A small camera stands on this part in a drone's gimbal. The servos work best when the camera is balanced about both axes, so its position must be adjustable. The datum is the middle of the top face: x sideways, y fore and aft.

- Camera: up to 0.5 kg, fixed from below by a 1/4-20 screw. Allow 3 g, or 15 N.
- Adjustment: stepless sideways for at least 20 mm each way; fore and aft for 25 mm each way in steps of 15 mm or less.
- Support: two side cheeks with feet under the tray, from x = ±85 to ±105 mm and y = −45 to 45 mm. M3 screws at x = ±93, y = ±32 mm. The feet's inner bends begin at x = ±101 mm.
- Room: 110 mm fore and aft; 15 mm below the top face.
- 300 a year.

Stepless sideways movement means slots, and slots weaken a flat sheet. So the front and rear edges are bent down 10 mm as lips. Across the slots the section has about 680 mm⁴ with lips and 19 mm⁴ without. Under 15 N over the 186 mm between screws it sags about 0.04 mm, where a flat sheet would sag 1.5 mm. That holds for a camera whose base reaches close to both lips; a short one also bends the slotted sheet between them, and sags several times as far.

The tray is 1.5 mm 5052-H32, which bends without cracking at a 2 mm radius, and is laser cut first. It is 202 mm long, to end where the feet's bends begin, and 100 mm wide, so that the lips pass outside the feet.

Five rows of 6.6 mm slots, 14 mm apart, reach 28 mm fore and aft. The middle slots, 56 mm long, let the screw move 24.7 mm each way; the side slots take a camera with an offset socket. They all stop short of the feet.

The part in OpenSCAD (millimetres):

```openscad
// Camera tray. Its top is z = 0; a lip is turned down in front and behind.

$fn = 96;
eps = 0.01;

M3_FREE = 3.4;
TRAY_SIZE = [202, 100];
TRAY_T = 1.5;
TRAY_LIP = 10;
TRAY_SLOTS = [[-58, 48], [0, 56], [58, 48]];  // middle and length; each takes the camera screw, to trim the roll
TRAY_SLOT_W = 6.6;
TRAY_ROWS = 5;
TRAY_ROW_PITCH = 14;
CHEEK_T = 2;
BEND_R = 2;
CHEEK_SCREW = [12, 32];
CHEEK_X = TRAY_SIZE[0] / 2 + BEND_R + CHEEK_T;
SIDES = [-1, 1];

function corners(x, y) = [for (u = SIDES, v = SIDES) [u * x, v * y]];

TRAY_POINTS = corners(CHEEK_X - CHEEK_SCREW[0], CHEEK_SCREW[1]);

module rounded_rectangle(x, y, r) {
    offset(r = r)
        square([x - 2 * r, y - 2 * r], center = true);
}

module slot(length, width) {
    hull()
        for (s = SIDES)
            translate([s * (length - width) / 2, 0])
                circle(d = width);
}

module tray_openings() {
    for (s = TRAY_SLOTS, row = [0 : TRAY_ROWS - 1])
        translate([s[0], (row - (TRAY_ROWS - 1) / 2) * TRAY_ROW_PITCH])
            slot(s[1], TRAY_SLOT_W);
    for (p = TRAY_POINTS)
        translate(p)
            circle(d = M3_FREE);
}

module tray_profile(width) {
    intersection() {
        translate([0, -20])
            difference() {
                rounded_rectangle(width, 40, BEND_R + TRAY_T);
                rounded_rectangle(width - 2 * TRAY_T, 40 - 2 * TRAY_T, BEND_R);
            }
        translate([-width / 2 - 1, -TRAY_LIP])
            square([width + 2, TRAY_LIP + 1]);
    }
}

module tray() {
    difference() {
        rotate([90, 0, 90])
            linear_extrude(height = TRAY_SIZE[0], center = true)
                tray_profile(TRAY_SIZE[1]);
        translate([0, 0, -TRAY_T - eps])
            linear_extrude(height = TRAY_T + 2 * eps)
                tray_openings();
    }
}

tray();
```
